A sonar of 0.4 kg stands on the deck of an ROV's foam float. Its screws come up from below, and something must spread their pull over the foam's underside. Datum: the sonar's axis.

- Four M4 cap screws, 75 mm long, on a 56 mm circle at 90° to each other.
- Each runs in an aluminium sleeve, 8 mm outside and 64 mm long, bonded in an 8.2 mm hole and flush with the foam at both ends.
- The screws have 12 mm of thread in the sonar.
- Flat foam reaches 40 mm to either side of the axis and 39 mm forward.
- Worst load: someone lifts the whole vehicle by the sonar, 130 N.
- Sea water. One per vehicle, 60 a year.

Loose washers would not do here. One of 9 mm barely covers the 8.2 mm hole, so four of them press on only 43 mm² of foam, and 130 N makes 3 MPa. A single square plate of 60 mm rests on about 3,300 mm², and the pressure falls to 0.04 MPa.

It is laser-cut from 2 mm 5052 sheet, which stands sea water well and is anodised. There are no bends. The screws clamp plate, sleeve and sonar metal to metal, so they can be tightened without crushing foam. With 66 mm of plate and sleeve, 9 mm of each screw is left for the sonar's threads.

The holes are 4.5 mm and lie 10 mm from the edges. Corners of 10 mm radius keep the plate on the flat foam whichever way the sonar is turned.

The part in CadQuery (millimetres):

```python
"""Sonar plate."""

import cadquery as cq

CLEAR = {2: 2.2, 3: 3.4, 4: 4.5, 5: 5.5, 6: 6.6}  # clearance holes

SONAR_PLATE_W, SONAR_PLATE_T = 60, 2

result = (
    cq.Workplane("XY")
    .rect(SONAR_PLATE_W, SONAR_PLATE_W)
    .extrude(SONAR_PLATE_T)
    .edges("|Z")
    .fillet(10)
    .cut(
        cq.Workplane("XY")
        .polarArray(28, 45, 360, 4)
        .circle(CLEAR[4] / 2)
        .extrude(SONAR_PLATE_T)
    )
)
```
